- Closes half of the underside of a 16-sided locking ring, and hangs that share of it on four of the ring's eight claws, which rest on a vessel's flange. It is turned two flats from the ring's own halves, so that it laps one of their two joints: three of its claws sit in one half, and one in the other.
- The ring half weighs about 200 kg. It is 900 mm from the axis to its inner flats and 962 to its outer ones, and is split through the middle of two opposite flats.
- The claws sit in pockets 100.4 wide, in the middle of every second flat. Their undersides are level with the ring's, and can be drilled at radius 912, 24 to each side of the middle.
- The head's lugs, radius 895, pass up through the ring at every closing.
- Dry workshop air, some grease.
- 12 a year.

Ring and claws end level, so one flat plate can join them. I cut it from 15 mm S355 to the ring's own flats, drill it in a jig and paint it. With its inner flats at 900 it stays at least 5 clear of the passing lugs.

Eight holes at radius 912 take M12 screws into the claws, two for each. They carry the weight: 2.2 kN with the cover, or under 0.3 kN a screw. Sixteen more, at radius 946 and 142 to each side of a flat's middle, hold the cover to the ring. All are 13.5 wide.

Over a pocket the plate has to bridge from the claw's screw to the pocket's edge, 26 away. Each side passes 0.28 kN, so the bending is 0.28 x 26 = 7 N m. On the 48.5 x 15 that is left beside the hole this makes 4 MPa. The plate hardly bends, and the ring keeps its height on the claws.

CAD program (FreeCAD, mm):

```python
"""Lower ring cover."""

import math
import FreeCAD as App
import Part
from FreeCAD import Vector

SIDES = 16
RING_IN = 900
RING_OUT = 962
FLAT = 360 / SIDES
COVER_T = 15
MID_SCREWS = ((912, -24), (912, 24))
CORNER_SCREWS = [(u, v) for u in (912, 946) for v in (-142, 142)]
CLAW_FLATS = (1, 3, 5, 7)
CLEAR = {4: 4.5, 6: 6.6, 8: 9, 10: 11, 12: 13.5, 16: 17.5, 20: 22}


def polar(r, angle, v=0):
    """The point r along the ray at that angle, and v to its left."""
    c, s = math.cos(math.radians(angle)), math.sin(math.radians(angle))
    return r * c - v * s, r * s + v * c


def half_polygon():
    def half_outline(r):
        """The points of a half polygon with its flats at r, from +x round to -x."""
        corner = r / math.cos(math.radians(FLAT / 2))
        corners = [Vector(*polar(corner, (k + 0.5) * FLAT), 0) for k in range(SIDES // 2)]
        return [Vector(r, 0, 0)] + corners + [Vector(-r, 0, 0)]

    points = half_outline(RING_OUT) + half_outline(RING_IN)[::-1]
    return Part.Face(Part.makePolygon(points + points[:1]))


def on_flats(pattern, step=1):
    """The places of a pattern of screws on every flat, or every second one, of a half ring."""
    return [p for k in range(0, SIDES // 2 + 1, step) for u, v in pattern if (p := polar(u, k * FLAT, v))[1] > 0]


LOWER_COVER_SCREWS = on_flats(CORNER_SCREWS[2:]) + [polar(u, k * FLAT, v) for k in CLAW_FLATS for u, v in MID_SCREWS]

cover = half_polygon().extrude(Vector(0, 0, COVER_T))
holes = [Part.makeCylinder(CLEAR[12] / 2, COVER_T + 2, Vector(x, y, -1)) for x, y in LOWER_COVER_SCREWS]

result = cover.cut(holes)
Part.show(result)
```
